When a press brake clamp is opened, this part keeps the punch, up to 10 kg, from falling, yet gives way when a tang is pushed up from below. Heights are from the punch shoulder and depths forward, toward the operator, from the tang's front face: the punch has a groove from 4 to 12 mm high and 3 mm deep; the part slides in a channel 8 mm high, centred at 7.8, between stops that put its front at depth 5 and at depth 8.5 while the clamp is shut. Opening the clamp tilts the channel, which takes the strip's upper edge 1.3 mm farther forward. Two 5 mm springs, 10 mm either side of its middle, push it toward the punch, an M3 screw at height 7 enters 5 mm from the front, and its neighbours follow at 40 mm pitch. 3,000 a year.

It must hold downward and yield upward, so the two edges differ. The upper edge is square and carries the punch. The lower edge has a 30-degree ramp, 5.5 mm wide, that starts just clear of the tang's face; a rising tang lands on it and drives the strip back.

With its front at depth 5, a thickness of 7.9 mm reaches 2.9 mm into the 3 mm groove. Pushed back 3.5 mm, it clears the tang by 0.6 mm. Both figures are for the shut clamp. With the clamp open, 2.9 - 1.3 = 1.6 mm of the upper edge is left in the groove to carry the punch, and the strip pushed back clears the tang by 1.9 mm. The 1.6 mm is enough: 10 kg, or 98 N, on the length of one strip presses on it with less than 2 N/mm². The height is 7.8 mm, for an easy slide in the 8 mm channel, and the length of 39.4 mm leaves 0.6 mm to a strip of the same length. The corners have 1 mm radii.

The M3 thread sits 0.8 mm below the middle, where the screw is. I mill the strip from 42CrMo4 flat bar, tap it and blacken it.

The part in build123d (millimetres):

```python
"""Safety strip.

The origin is the middle of its front, 7.8 above the punch shoulder; y points up and z toward the operator."""

from math import radians, tan
from build123d import *

M3 = 3
STRIP_Y, STRIP_PITCH = 7, 40
STRIP_GROOVE_Y = 7.8
STRIP_L = STRIP_PITCH - 0.6
STRIP_CORNER_R = 1
STRIP_W = 7.8
STRIP_T = 7.9
LEAD_IN_W, LEAD_IN_ANGLE = 5.5, 30
length = STRIP_L

side, rise = STRIP_W / 2, LEAD_IN_W * tan(radians(LEAD_IN_ANGLE))
with BuildPart() as strip:
    with BuildSketch():
        RectangleRounded(length, STRIP_W, STRIP_CORNER_R)
    extrude(amount=-STRIP_T)
    with BuildSketch(Plane.YZ):  # a rising tang pushes the lead-in aside
        Polygon((-side, rise - STRIP_T), (-side, -STRIP_T), (LEAD_IN_W - side, -STRIP_T), align=None)
    extrude(amount=length, both=True, mode=Mode.SUBTRACT)
    with Locations((0, STRIP_Y - STRIP_GROOVE_Y)):
        Hole(M3 / 2)

result = strip.part
```
